A scissor lift table turns on pins at the fixed ends of its arms, and each pin is carried by a fork of two cheeks. Design the outer cheek, one piece for all four forks: two stand on chassis beams 60 mm wide, two hang from platform tubes 50 mm wide. The pin is nominally 30 mm in diameter, turned to 29.96 mm for play, lies across the beam with its axis 40 mm from the beam's flat face, and must slide through freely, since it is fixed in the other cheek. The worst fork carries 22.5 kN, shared equally by its cheeks and acting mainly along the beam. On the chassis a post stands 75 mm from the pin's axis along the beam. The cheeks of a pair of forks must line up after welding. Use is indoors, in dust; 120 are needed a year.

Half of 22.5 kN, 11.3 kN, pulls along the beam 40 mm above it, so the foot decides the size. I take 15 mm S355 plate with a foot 60 mm long: 11,300 x 40 / (15 x 60² / 6) = 50 MPa, which leaves room for the weld. The head is a half circle of 30 mm radius round the pin, so the sides run straight down and 15 mm of plate stays on each side of the eye. That section carries 25 MPa.

The outline is laser cut. A cut hole would neither fit the pin nor line up with its partner once the heat of welding has moved the plates. The eye is therefore drilled out and reamed to 30 mm in line, after welding. A 0.5 mm lead-in at both mouths helps the pin in. One outline serves chassis and platform, because the axis stands 40 mm off both beams.

The model, in build123d:

```python
"""Pivot lug."""

from math import acos, atan2, cos, hypot, sin
from build123d import *

LUG_H = 40
LUG_T = 15
LUG_W = 60
PIN_D = 30
LEAD_IN = 0.5
CUT = Mode.SUBTRACT


def turned(*profile):
    """A piece turned about z from its half section (radius, z)."""
    with BuildPart() as part:
        with BuildSketch(Plane.XZ):
            with BuildLine():
                Polyline(*profile, close=True)
            make_face()
        revolve(axis=Axis.Z)
    return part.part


def tangent(point, centre, r, hand):
    """Where a line from the point touches the circle; hand 1 keeps the circle on its left."""
    a = atan2(point[1] - centre[1], point[0] - centre[0]) + hand * acos(r / hypot(point[0] - centre[0], point[1] - centre[1]))
    return centre[0] + r * cos(a), centre[1] + r * sin(a)


def lug(foot_w, high, r, hole, thick):
    """An eye about the origin, on a foot at y = -high."""
    corner = (foot_w / 2, -high)
    touch = tangent(corner, (0, 0), r, 1)
    with BuildPart() as part:
        with BuildSketch():
            Polygon((-corner[0], corner[1]), corner, touch, (-touch[0], touch[1]), align=None)
            Circle(r)
            Circle(hole / 2, mode=CUT)
        extrude(amount=thick)
    return part.part


def eye(d, thick):
    """What is taken out of a plate for a reamed eye, with a lead-in at both mouths."""
    r = d / 2
    return turned((0, 0), (r + LEAD_IN, 0), (r, LEAD_IN), (r, thick - LEAD_IN), (r + LEAD_IN, thick), (0, thick))


foot_w = LUG_W
high = LUG_H
r = LUG_W / 2
hole = PIN_D

with BuildPart() as part:
    add(lug(foot_w, high, r, hole, LUG_T))
    add(eye(hole, LUG_T), mode=CUT)

result = part.part
```
